This is the glossy black inlay on the right-hand slope of a charger's cover. Air from vents behind it must get out near its outer edge, between y 75 and 155.

Datum: foot centre of the charger, x right, y up, z out from the wall, in mm. The slope passes through (62.5, 256, 106) and (17.5, 49, 106) and falls back at 35° to the right. The polycarbonate cover has a recess there, 1.4 deep square to the slope. Its corners, seen from the front, are (23.5, 45), (89, 76.5), (89, 240) and (67, 247), with radii 7, 9, 8 and 4. A ledge 2 wide runs round inside it; the rest is open, through a 2.5 wall. At y 183 the outer edge has a notch 9.6 wide, open to the back.

No fixings or moulding marks may show. Outdoors, IK10, −30 to 40 °C, 100,000 a year.

Gloss needs a polished tool and a clean face, so nothing may touch the front: no gate, no screw. The panel is PC, like the cover, and is welded on the ledge. The weld is ultrasonic. A flat rim would weld weakly and in patches, so the rim's back has an energy director, a ridge 0.4 mm high and 0.5 mm wide in front view with a point of about 60°, all round except at the gate's tab. It points straight back to the wall, the way the tool opens: square to the slope, a 60° ridge would be undercut by 6° on one side. Spread over the 1.7 mm of ledge under the rim, it melts to a film about 0.06 mm thick.

Its section is stepped. A 1.3 mm rim lies on the ledge, and a further 1.1 mm fills the opening behind, which stiffens the middle against knocks. The rim has 0.3 mm of play in the recess. It is drawn 0.1 mm below the cover's face, and the weld's film leaves about 0.04 mm of this, so its edge doesn't catch.

The gate is on a tab 9 mm wide that passes through the notch, so its mark ends up behind the cover. A window about 10 mm wide in front view, from roughly y 73 to 160, lets the air out and leaves a narrow frame on the outer ledge. But the melt from the one gate must part round this window, and where it meets again, probably in the narrow frame, a knit line would show on the gloss. In a plain tool the panel would therefore miss the need for no visible moulding marks. So it is moulded by heat-and-cool: the tool's front face is kept at about 150 °C, where PC softens, until the panel is filled, and only then cooled. The melt stays soft enough there to close the line and copy the polish. The price is a tool with heating and cooling close behind that face, and a longer cycle.

The part in build123d (millimetres):

```python
"""Right panel."""

from functools import cache
from math import radians, tan
from build123d import *

HEIGHT = 256
DEPTH = 106
WALL = 2.5
GAP = 0.3
CREASE_TOP, CREASE_FOOT = Vector(62.5, HEIGHT, DEPTH), Vector(17.5, 49, DEPTH)
FACET_SLOPE = 35
FACET = Plane(CREASE_TOP, z_dir=Vector(1, 0, -tan(radians(FACET_SLOPE))).cross(CREASE_TOP - CREASE_FOOT))
PANEL = [(23.5, 45, 7), (89, 76.5, 9), (89, 240, 8), (67, 247, 4)]
RECESS, LEDGE, PANEL_SINK = 1.4, 2, 0.1
GATE_Y, GATE_W, GATE_DROP = 183, 9, 3.6
GATE_AT = FACET.offset(-RECESS).intersect(Axis((PANEL[1][0] - GAP, GATE_Y, 0), (0, 0, 1)))
DOWN_FACET = Vector(1, 0, 0).rotate(Axis.Y, FACET_SLOPE)
WINDOW = [(77, 60, 0), (95, 60, 0), (95, 163.5, 0), (77, 157.5, 4)]  # the melt parts round it: mould by heat-and-cool
RIDGE_W, RIDGE_H = 0.5, 0.4  # energy director; width in front view, height square to the slope
CUT = Mode.SUBTRACT


def rounded(corners, inset=0):
    with BuildSketch() as outline:
        Polygon(*[c[:2] for c in corners], align=None)
        for x, y, r in corners:
            if r:
                fillet(outline.vertices().sort_by_distance((x, y))[0], r)
        if inset:
            offset(amount=-inset, kind=Kind.INTERSECTION)
    return outline.sketch


@cache
def panel_layer(inset, top, bottom):
    """The right panel's outline between two depths under its facet."""
    with BuildPart() as layer:
        with BuildSketch():
            add(rounded(PANEL, inset))
        extrude(amount=DEPTH + 10)
        split(bisect_by=FACET.offset(-top), keep=Keep.BOTTOM)
        split(bisect_by=FACET.offset(-bottom))
    return layer.part


def gate_tab(more, reach):
    """A tab behind the right panel's rim, larger all round by so much, which takes the gate clear of the cover"""
    side, drop = Vector(0, FACET.z_dir.Z, -FACET.z_dir.Y).normalized(), Vector(0, 0, -GATE_DROP - more)
    wide, narrow = side * (GATE_W / 2 + more), side * (GATE_W / 2 + more - 0.5)
    section = Face(Wire.make_polygon([GATE_AT + corner for corner in (wide, -wide, drop - narrow, drop + narrow)]))
    return Solid.extrude(section.translate(-WALL * DOWN_FACET), (WALL + reach) * DOWN_FACET)


def panel_foot(inset, depth):
    """The right panel's outline as a face so deep under its facet."""
    return panel_layer(inset, 0, depth).faces().filter_by(FACET).sort_by(Axis.Z)[0]


def weld_ridge():
    """An energy director round the rim's back, which points straight back so that it leaves the tool"""
    middle = (GAP + LEDGE) / 2
    point = panel_foot(middle, RECESS + RIDGE_H)
    with BuildPart() as ridge:
        loft([panel_foot(middle - RIDGE_W / 2, RECESS), point], ruled=True)
        loft([panel_foot(middle + RIDGE_W / 2, RECESS), point], ruled=True, mode=CUT)
    return ridge.part


@cache
def make_right_panel():
    with BuildPart() as panel:
        add(panel_layer(GAP, PANEL_SINK, RECESS))
        add(panel_layer(LEDGE + 0.2, RECESS, WALL))
        add(gate_tab(0, 0))
        add(weld_ridge())  # the tab swallows it at the notch
        with BuildSketch():
            add(rounded(WINDOW))
            add(rounded(PANEL, LEDGE), mode=Mode.INTERSECT)
        extrude(amount=DEPTH, mode=CUT)
    return panel.part


result = make_right_panel()
```
